A robot gripper holds upright shafts of 45 mm between fingers that close from both sides, and this one lies on top of the left jaw and, turned over, under the right one. With the shaft's axis as zero, it is screwed flat onto a jaw whose face spans 92 to 144 mm behind and 12 to 112 mm to the left, with a grease nipple 132.5 mm behind and 62 mm left that must stay free; the jaw opens by 16 mm, after which the gripper must back straight off the shaft. Each finger presses with up to 740 N, a collar on the 10 kg shaft rests on its upper face, a sensor bracket may be added later, and 2,000 are needed a year.

The shape is flat, so it is laser-cut from 25 mm plate of C45. The two screw holes are then drilled and counterbored, the two holes in the flank are drilled and tapped M8, and the piece is deburred and blackened.

A square vee touches the shaft on two lines and centres it. The tip ahead of the vee stops 8 mm short of the shaft's centre plane. Open, it stands at 8 + 16 = 24 mm, which clears the 22.5 mm radius by 1.5 mm.

The finger starts 122 mm behind the shaft, so the grease nipple stays free. Two M8 screws sit 108 mm behind the shaft and 56 mm apart. The grip twists the joint with 740 × 0.108 = 80 N m, or 1,430 N at each screw. With the direct push of 370 N that makes about 1,480 N, and friction under an M8 at 30 kN holds about 3,600 N. The heads lie sunk by 9 mm, leaving the upper face clear for the collar. Two M8 threads in the sloping flank take the sensor bracket.

CAD program (CadQuery, mm):

```python
"""Left finger. The shaft's axis stands at x = 652, y = 0; x runs forward, y to the left, and z up from the jaw's face."""

import math
import cadquery as cq

PITCH = 1.25  # M8
CLEARANCE = 9
COUNTERBORE = 15

JAW_INNER = 12
JAW_OUTER = 112
FINGER, FINGER_TIP = 25, 708
FINGER_FLANK = ((FINGER_TIP, 52), (602, 100))
WORK_X = 652
WORK_SHAFT = 45
FINGER_SCREWS = [(544, 34), (544, 90)]


# A finger with a square vee round the shaft: corners (x, y, radius)
apex = WORK_SHAFT / 2 ** 0.5
corners = [
    (530, JAW_INNER, 2),
    (WORK_X - apex + JAW_INNER, JAW_INNER, 2),
    (WORK_X, apex, 9),
    (WORK_X + apex - 8, 8, 2),
    (FINGER_TIP, 8, 2),
    *((*corner, 4) for corner in FINGER_FLANK),
    (590, JAW_OUTER, 2),
    (530, JAW_OUTER, 2),
]
finger = cq.Workplane("XY").polyline([(x, y) for x, y, _ in corners]).close().extrude(FINGER)
for x, y, radius in corners:
    finger = finger.edges(cq.selectors.NearestToPointSelector((x, y, FINGER / 2))).fillet(radius)

# Cap screws
finger = (
    finger.faces(">Z")
    .workplane(origin=(0, 0, FINGER))
    .pushPoints(FINGER_SCREWS)
    .cboreHole(CLEARANCE, COUNTERBORE, 9)
)

# Tapped M8 hole: thread is the tapped length, depth that of the core's full diameter
r = 8 / 2
core = r - PITCH / 2
thread = 12
depth = 14
tip_depth = core / math.tan(math.radians(140 / 2))
tapped = (
    cq.Workplane("XZ")
    .polyline([
        (0, -depth - tip_depth),
        (core, -depth),
        (core, -thread),
        (r, -thread),
        (r, 0.5),
        (0, 0.5),
    ])
    .close()
    .revolve(360, (0, 0), (0, 1))
)

# the flank takes a sensor's bracket
tip, root = (cq.Vector(x, y, FINGER / 2) for x, y in FINGER_FLANK)
for share in (0.1, 0.9):
    seat = cq.Plane(
        origin=tip + (root - tip) * share,
        xDir=root - tip,
        normal=(root - tip).cross(cq.Vector(0, 0, 1)),
    )
    finger = finger.cut(tapped.val().moved(seat.location))

result = finger
```
